Design the metal front of a lockable 2U server guard; all other parts hang on it. Datum: mid length, mid height, front face of the rack ears. x is down, y away from the lock end, z forward, in mm.

- Limits: 482.6 x 88.1, z 30.
- Ears, 1.5 sheet: pockets at x ±37 to ±42.2, y -236, 4.4 wide, 10 deep. Slots 13 tall at x ±23, outer edge y 237.5, form the hinge.
- Lock: M12 x 1, 10 across flats, at y -214.
- Latch plate: 2 thick, back at z 4.5, slides 6 along x. Guide it and screw its cover at x ±26, y -223. Its spring pushes 6.5 N at x -30, y -212.5.
- Plastic trim round the lock, sunk 1.
- Release slider, fixed to the latch plate: its pad, 12 x 4.5, passes through the front at x 1.5, y -230.7 and runs 6 toward -x.
- Vent guard, filling openings above and below: screws at x ±9.5, y ±55.5 and ±147.5.

100 N at the middle may bend it 2 mm. Grey; 50,000 a year.

The front is a 471 mm beam that also needs bosses, hooks and seats, so I cast it in zinc and paint it grey. The band is 2 mm thick. Two ribs, 14.5 mm deep, bring it to about 2,700 mm⁴: 100 N then bends it by 0.95 mm at 55 MPa.

Walls and bosses have 1 to 1.5 degrees of draft. Ten 6 mm bosses are cored 2.7 mm for thread-forming screws. Two of them guide the latch plate and end 0.1 mm behind it, so the cover clamps on them and leaves the plate free.

Tapered corner tabs enter the pockets. At the other end two hooks carry toes that reach behind the sheet, and the rims are cut back at 30 degrees so that the front can swing on them.

Round the lock hole a land rises through the trim's recess. The lock clamps zinc there, and no plastic that could creep.

The model, in CadQuery:

```python
"""Faceplate. Here z starts 9 behind the front face of the rack ears: the brief's z is this z less RIM_Z."""

import cadquery as cq
from math import acos, atan2, cos, hypot, radians, sin, sqrt, tan

LENGTH, HEIGHT = 482, 87
RIM_Z, EAVE_Z, END_Z, TOP_Z = 9, 20, 21, 35
BAND_X, CREASE_Y = 19, 168  # the flat top ends here
RIDGE_R, CREASE_R, EAVE_R, END_R = 3, 70, 1.5, 0.5
DRAFT, CORE_DRAFT, PLAY = 1, 1.5, 0.2
END_Y, SIDE_X = LENGTH / 2, HEIGHT / 2
TILT = atan2(TOP_Z - END_Z, END_Y - CREASE_Y)  # of the end slopes
SIDE_WALL, END_EDGE = 1.6, 1.1
WALL = 2
VENT_X, VENT_Y, VENT_R, FLARE, FLARE_R = 21, 210.5, 6, 18.5, 35
CROSS_Y, CROSS_ROOT = 237, 2.4
TAB_EDGE = [(6, RIM_Z), (6.5, 16), (8, 16), (8, 14), (13, 14), (13, 16), (33, 16), (33, 14), (SIDE_X - 1, 14)]
CORNER_TAB = [(36.9, END_Z + 0.5), (37.3, 4), (38.8, 0), (40.6, 0), (41.8, 3), (42, RIM_Z)]
TAB_ROOT, TIP_Y, TIP_H = 4.4, 2.7, 4.3  # the corner tabs' tips slope inward, and enter the ear ahead of the latch plate's hooks
FAR_Y, FAR_ROOT, FIXED_X, FIXED_W, TOE_T = 236, 3, 23, 12, 3  # the far cross wall and its two hooks
SWING = 30  # the rims are cut back over the far hooks, so that the bezel swings so far on them
STIFFENER_X, STIFFENER_ROOT, ROOT_R = 18.5, 2.2, 0.5
BOSS_D = 6
BOSS_Z = 22.5
PILOT_D = 2.7
PILOT_DEPTH = 9
RIB_YS = (-147.5, -55.5, 55.5, 147.5)
TRAY_Y = 192
TRAY_Z = 18.5
FRAME_SCREWS = [(x, y) for y in RIB_YS for x in (-9.5, 9.5)]  # the vent guard's, one at the root of each of its ribs
LOCK_Y = -214
PROUD = 1
RECESS = 1
SURROUND_R, SURROUND_X, SURROUND_Y, SHOULDER_Y = 11.5, -16, -23.5, -10
SLIDER_X = 1.5
SLIDER_Y = -17
PAD_L = 12
PAD_W = 4.5
STROKE = 6
SLOT_PLAY = 0.4  # the slider runs free of its slot
COLLAR = 1.2
STUDS = [(-11.5, -10), (8.5, -10)]
STUD_D = 1.6
LAND_D = 15.2  # the faceplate rises through the surround, so that the lock is clamped on metal
BODY_D = 12
BODY_AF = 10
PLATE_T = 2
PLATE_Z = 13.5
CATCH_Z = 7
GUIDES = [(-26, -9), (26, -9)]
SPRING_X = -30
SPRING_Y = 1.5
SEAT_L = 2.3
SPRING_D = 6.5
SPRING_L = 18
LOCK_AT = cq.Vector(0, LOCK_Y, END_Z + (END_Y + LOCK_Y) * tan(TILT))
NORMAL = cq.Vector(0, -sin(TILT), cos(TILT))
FLOOR = RECESS + WALL  # the back of the lock's recess lies so far under the face
PLATE_TOP, GUIDE_Z, SPRING_Z = PLATE_Z + PLATE_T, PLATE_Z - PLAY / 2, PLATE_Z + PLATE_T / 2
GUIDE_BOSSES = [(x, LOCK_Y + y) for x, y in GUIDES]


def oblong(x0, x1, y, width, r):
    return [(x0, y - width / 2, r), (x1, y - width / 2, r), (x1, y + width / 2, r), (x0, y + width / 2, r)]


def mirrored(half):
    return [*half, *((-x, *rest) for x, *rest in reversed(half))]


def lean(height, angle=DRAFT):
    return height * tan(radians(angle))


def rounded(wire, corners):
    """A closed wire, rounded at its corners (x, y, radius)."""
    face = cq.Face.makeFromWires(wire)
    for x, y, r in corners:
        face = face.fillet2D(r, cq.selectors.NearestToPointSelector((x, y, 0)).filter(face.Vertices()))
    return face.outerWire()


def outline(corners):
    """A closed wire from corners (x, y) or (x, y, radius)."""
    points = [cq.Vector(*c[:2]) for c in corners]
    return rounded(cq.Wire.makePolygon(points, close=True), [c for c in corners if len(c) > 2])


def drafted(plan, plane, rise, taper):
    """A plan on that plane, drawn up along z with its draft; a negative taper opens upward."""
    at = cq.Location(plane)
    end = plan.offset2D(-lean(rise, taper), "intersection")[0]
    return cq.Workplane(obj=cq.Solid.makeLoft([plan.moved(at), end.moved(at).moved(cq.Location((0, 0, rise)))]))


def sloped(plan, low, high, taper):
    """A plan on the lock end's slope, drawn up along z from low to high with its draft."""
    return drafted(plan, cq.Plane(LOCK_AT + cq.Vector(0, 0, low), (1, 0, 0), NORMAL), high - low, taper)


def rib(plane, corners, root):
    """An upright rib of that outline, which thins downward from its root."""
    top, low = max(c[1] for c in corners) + 1, min(c[1] for c in corners) - 1
    section = mirrored([(root / 2 - lean(top - low, CORE_DRAFT), low), (root / 2, top)])
    body = (
        cq.Workplane("XY").polyline(corners).close().extrude(root, both=True)
        .intersect(cq.Workplane("ZY").polyline(section).close().extrude(LENGTH, both=True))
    )
    return cq.Workplane(obj=body.val().moved(cq.Location(plane)))


def cones(places, z, low_r, high_r, height):
    return cq.Compound.makeCompound(
        [cq.Solid.makeCone(low_r, high_r, height, cq.Vector(x, y, z)) for x, y in places]
    )


def new_edges(body, *parts):
    """The edges of a union that none of its parts had."""
    old = cq.Compound.makeCompound([e for part in parts for e in part.edges().vals()])
    return [
        e for e in body.edges().vals()
        if cq.Vertex.makeVertex(*e.positionAt(0.5).toTuple()).distance(old) > 0.001
    ]


def roof(drop=0, side=0):
    """The outer form; or the room that lies so far under its faces and inside its side walls, open at the ends."""
    x, eave = SIDE_X - side, EAVE_Z - drop + side * (TOP_Z - EAVE_Z) / (SIDE_X - BAND_X)
    across = [(x, RIM_Z), (x - lean(eave - RIM_Z, CORE_DRAFT if drop else DRAFT), eave, EAVE_R), (BAND_X, TOP_Z - drop)]
    edge = END_Z - min(drop, END_EDGE)
    along = [(END_Y, RIM_Z), (END_Y - lean(edge - RIM_Z), edge), (CREASE_Y, TOP_Z - drop, CREASE_R)]
    if drop > END_EDGE:  # the wall thins toward the ends
        along.insert(2, (END_Y - (drop - END_EDGE) / tan(TILT), edge))
    body = (
        cq.Workplane("XZ").placeSketch(cq.Sketch().face(outline(mirrored(across)))).extrude(LENGTH, both=True)
        .intersect(
            cq.Workplane("YZ").placeSketch(cq.Sketch().face(outline(mirrored(along)))).extrude(HEIGHT, both=True)
        )
    )
    if not drop:
        body = (
            body.edges().filter(lambda e: e.Center().z > END_Z + 1 and abs(e.Center().x) > 1).fillet(RIDGE_R)
            .edges().filter(lambda e: abs(e.Center().y) > END_Y - 1 and e.Center().z > RIM_Z + 1).fillet(END_R)
        )
    return body


def vents():
    """The two cut-outs of the faceplate, which the vent frame fills from behind."""
    end = [
        (VENT_X, CREASE_Y, FLARE_R),
        (VENT_X + lean(VENT_Y - CREASE_Y, FLARE), VENT_Y, VENT_R),
        (HEIGHT, VENT_Y),
    ]
    plan = outline([(x, -y, *r) for x, y, *r in end] + end[::-1])
    return (
        cq.Workplane("XY", origin=(0, 0, RIM_Z))
        .placeSketch(cq.Sketch().face(plan))
        .extrude(TOP_Z, taper=DRAFT)
        .mirror("YZ", union=True)
    )


def surround_plan(grow):
    angle = atan2(SHOULDER_Y, SURROUND_X) - acos(SURROUND_R / hypot(SURROUND_X, SHOULDER_Y))
    touch = (SURROUND_R * cos(angle), SURROUND_R * sin(angle))
    wire = (
        cq.Workplane("XY")
        .moveTo(*touch)
        .lineTo(SURROUND_X, SHOULDER_Y)
        .lineTo(SURROUND_X, SURROUND_Y)
        .lineTo(SURROUND_R, SURROUND_Y)
        .lineTo(SURROUND_R, 0)
        .threePointArc((0, SURROUND_R), touch)
        .close()
        .val()
    )
    corners = [(SURROUND_X, SHOULDER_Y, 12), (SURROUND_X, SURROUND_Y, 2.5), (SURROUND_R, SURROUND_Y, 2.5)]
    return rounded(wire, corners).offset2D(grow)[0]


def slot_plan(grow):
    """The room that the slider's pad runs through, grown all round."""
    return outline(oblong(SLIDER_X - PAD_L / 2 - STROKE - grow, SLIDER_X + PAD_L / 2 + grow, SLIDER_Y, PAD_W + 2 * grow, PLAY + grow))


def double_flat(d, across, y):
    r, flat = d / 2, across / 2
    end = sqrt(r**2 - flat**2)
    return (
        cq.Workplane("XY", origin=(0, y, 0))
        .moveTo(flat, -end)
        .lineTo(flat, end)
        .threePointArc((0, r), (-flat, end))
        .lineTo(-flat, -end)
        .threePointArc((0, -r), (flat, -end))
        .close()
        .val()
    )


def disc(d, at=(0, 0)):
    r = d / 2
    return (
        cq.Workplane("XY", origin=(*at, 0))
        .moveTo(r, 0)
        .threePointArc((0, r), (-r, 0))
        .threePointArc((0, -r), (r, 0))
        .close()
        .val()
    )


def lock_pocket():
    """The surround's recess round the lock's land, with the openings for slider, studs and lock."""
    lock_hole = double_flat(BODY_D + 0.8, BODY_AF + PLAY, FLOOR / 2 * sin(TILT))  # along z, and so longer than the leaning 12 x 10 body
    pocket = sloped(surround_plan(PLAY), -RECESS, PROUD, -2 * CORE_DRAFT)
    pocket = pocket.cut(sloped(disc(LAND_D), -RECESS, 0, 2 * CORE_DRAFT))
    for plan in (slot_plan(SLOT_PLAY + COLLAR + PLAY), lock_hole, *(disc(STUD_D + PLAY, at) for at in STUDS)):
        pocket = pocket.union(sloped(plan, -FLOOR, PROUD / 2, -CORE_DRAFT))
    return pocket


def faceplate_inside():
    """Cross walls, stiffeners, bosses, and the spring's seat and cradle."""
    slide_z, shank, face = PLATE_TOP + PLAY, FIXED_W / 2 + lean(RIM_Z, CORE_DRAFT), CROSS_Y + CROSS_ROOT / 2
    root = [(SIDE_X - 1, RIM_Z), (SIDE_X - 1, END_Z + 0.5)]
    fixed_edge = [(FIXED_X - shank, RIM_Z), (FIXED_X - FIXED_W / 2, 0), (FIXED_X + FIXED_W / 2, 0), (FIXED_X + shank, RIM_Z)]
    stiffener = [(TRAY_Y + 1, TRAY_Z), (TRAY_Y + 9, slide_z), (CROSS_Y, slide_z), (CROSS_Y, TOP_Z - 1)]

    tip = cq.Workplane("YZ").polyline([(-face, 0), (TIP_Y - face, 0), (-face, TIP_H)]).close().extrude(HEIGHT)
    body = (
        rib(cq.Plane.named("XZ", (0, TAB_ROOT / 2 - face, 0)), CORNER_TAB + root, TAB_ROOT)
        .cut(tip)
        .mirror("YZ", union=True)
        .union(rib(cq.Plane.named("XZ", (0, -CROSS_Y, 0)), mirrored(TAB_EDGE + root[1:]), CROSS_ROOT))
        .union(rib(cq.Plane.named("XZ", (0, FAR_Y, 0)), mirrored(fixed_edge + root), FAR_ROOT))
    )
    for x in (-STIFFENER_X, STIFFENER_X):  # the vent frame lies on them, and their ends are the latch plate's slideways
        body = body.union(rib(cq.Plane.named("YZ", (x, 0, 0)), mirrored(stiffener), STIFFENER_ROOT))
    for places, z in ((FRAME_SCREWS, BOSS_Z), (GUIDE_BOSSES, GUIDE_Z)):
        height = TOP_Z - z
        body = body.union(cones(places, z, BOSS_D / 2, BOSS_D / 2 + lean(height, CORE_DRAFT), height))

    seat_l = SEAT_L - 2 * lean(SPRING_D, CORE_DRAFT)
    seat_at = cq.Plane.named("XY", (SPRING_X - SEAT_L / 2, LOCK_Y + SPRING_Y, SPRING_Z - SPRING_D / 2))
    seat = drafted(outline(oblong(-seat_l / 2, seat_l / 2, 0, SPRING_D, 0.4)), seat_at, TOP_Z - GUIDE_Z, -CORE_DRAFT)
    cradle = [(SPRING_X - 1, slide_z), (-STIFFENER_X, slide_z), (-STIFFENER_X, LOCK_AT.z), (SPRING_X - 1, LOCK_AT.z)]
    spring = (
        cq.Workplane("YZ", origin=(SPRING_X, LOCK_Y + SPRING_Y, SPRING_Z))
        .circle(SPRING_D / 2 + 2 * PLAY)
        .extrude(SPRING_L)
    )
    room = roof(WALL / 2, SIDE_WALL / 2).union(
        cq.Workplane("XY").box(HEIGHT, LENGTH, RIM_Z, centered=(True, True, False))
    )
    return (
        body.union(seat)
        .union(rib(cq.Plane.named("XZ", (0, LOCK_Y + SPRING_Y, 0)), cradle, WALL))
        .cut(spring)
        .intersect(room)
    )


def make_faceplate():
    shell = roof().cut(roof(WALL, SIDE_WALL))
    inside = faceplate_inside()
    body = shell.union(inside)
    roots = [e for e in new_edges(body, shell, inside) if not -CROSS_Y + 4 < e.Center().y < -TRAY_Y - 5]
    body = body.newObject(roots).fillet(ROOT_R)  # the roots of walls and bosses, but for those over the latch
    body = body.cut(vents())

    heel, sole = FAR_Y + FAR_ROOT / 2, CATCH_Z - TOE_T
    body = body.cut(  # the rims rock on the ear at this heel, in line with the hooks' throats
        cq.Workplane("YZ")
        .polyline([(heel, RIM_Z), (END_Y, RIM_Z), (END_Y, RIM_Z + lean(END_Y - heel, SWING))])
        .close()
        .extrude(HEIGHT, both=True)
    )
    toes = (  # toes with a lead-in
        cq.Workplane("YZ", origin=(FIXED_X, 0, 0))
        .polyline([(FAR_Y, sole), (END_Y, sole), (END_Y, CATCH_Z - 0.6), (END_Y - 0.6, CATCH_Z), (FAR_Y, CATCH_Z)])
        .close()
        .extrude(FIXED_W / 2 - 1, both=True)
        .mirror("YZ", union=True)
    )
    hooked = body.union(toes)
    body = hooked.newObject(new_edges(hooked, body, toes)).fillet(0.4)

    floor = sloped(surround_plan(WALL), -FLOOR, -RECESS / 2, -CORE_DRAFT).intersect(
        cq.Workplane("XZ", origin=(0, -CROSS_Y, 0)).rect(HEIGHT, HEIGHT).extrude(-HEIGHT)
    )
    body = body.union(floor)  # the recess's floor
    body = body.cut(lock_pocket())
    for places, z in ((FRAME_SCREWS, BOSS_Z), (GUIDE_BOSSES, GUIDE_Z)):  # cored for thread-forming screws
        body = body.cut(cones(places, z, PILOT_D / 2, PILOT_D / 2 - lean(PILOT_DEPTH, CORE_DRAFT), PILOT_DEPTH))
    return body


result = make_faceplate()
```
